Full flower buckets ride on a 290 mm belt, which slides over this bed.

Datum: the conveyor's left end, at the height of the bed's top.

- Side plates: inner faces 315.9 mm apart, with 5.5 mm holes 9 mm down at x = 228 and every 224 mm to 1,572
- Drums: 104 mm diameter, axes 52 mm down at x = 55 and 1,745; the left one can move 18 mm inward
- Belt-tension plates inside the side plates, between x = 2 and 114, rise to 6 mm below the datum
- 20 mm cross rods, axes 26.5 mm down, at x = 140 and every 304 mm to 1,660
- Buckets: 9.2 kg, 180 mm foot, touching at 228 mm pitch
- Screws enter from outside; water drips on it
- Ten a year

The bed has to be flat, smooth and fixed along both edges, which suits one laser-cut sheet with folded lips. In 2.28 mm stainless, a 228 mm strip under one 90 N bucket sags about 1.2 mm at most over the width, at 35 MPa.

The lips are 16.3 mm deep and just clear the cross rods, whose tops are 16.5 mm down. Clinch nuts in the lips take seven M5 screws a side. Their 6.4 mm holes end only 1.2 mm from the bend. Cut to size in the flat, they would be pulled out of round by folding, and the nuts might not hold. So they are laser-cut at 4 mm, then drilled and reamed to 6.4 mm after folding, which at ten beds a year is 140 holes. The lips run only from x = 200 to 1,600. Beyond that a plain tongue, almost 9 mm narrower on each side, passes over the tension plates, where a lip would collide.

The tongue starts at x = 90. That is close enough to carry the belt almost to the drum, and leaves 0.5 mm when the left drum is pushed fully inward.

CAD program (CadQuery, mm):

```python
"""Bucket bed."""

import cadquery as cq

PLATE_T = 3.04
BED_T = 2.28
BED_LIP = 16.3
BED_SCREW = 9

NARROW_WIDTH = 322
NARROW_LENGTH = 1800
DRUM_INSET = 55
NARROW_BED_SCREWS = [228 + 224 * k for k in range(7)]
CLINCH_D = 6.4

inside = NARROW_WIDTH - 2 * PLATE_T
ends = (DRUM_INSET + 35, NARROW_LENGTH - DRUM_INSET - 35)
lips = (200, NARROW_LENGTH - 200)
screws = NARROW_BED_SCREWS

t, half = BED_T, inside / 2 - 2 * BED_T
tongue = half - 4

# flat bed, with a rounded tongue at each end
flat = (
    cq.Workplane("XY", origin=((ends[0] + ends[1]) / 2, 0, -t))
    .rect(ends[1] - ends[0], 2 * tongue)
    .extrude(t)
    .edges("|Z")
    .fillet(3)
)

# folded section between the tongues
folded = (
    cq.Workplane("YZ", origin=(lips[0], 0, 0))
    .moveTo(0, 0)
    .lineTo(half, 0)
    .tangentArcPoint((inside / 2, -2 * t), relative=False)
    .lineTo(inside / 2, -BED_LIP)
    .lineTo(inside / 2 - t, -BED_LIP)
    .lineTo(inside / 2 - t, -2 * t)
    .tangentArcPoint((half, -t), relative=False)
    .lineTo(0, -t)
    .mirrorY()
    .extrude(lips[1] - lips[0])
)

# laser-cut at 4, drilled and reamed to size after folding
clinch_holes = (
    cq.Workplane("XZ")
    .pushPoints([(x, -BED_SCREW) for x in screws])
    .circle(CLINCH_D / 2)
    .extrude(inside, both=True)
)

result = folded.union(flat).cut(clinch_holes)
```
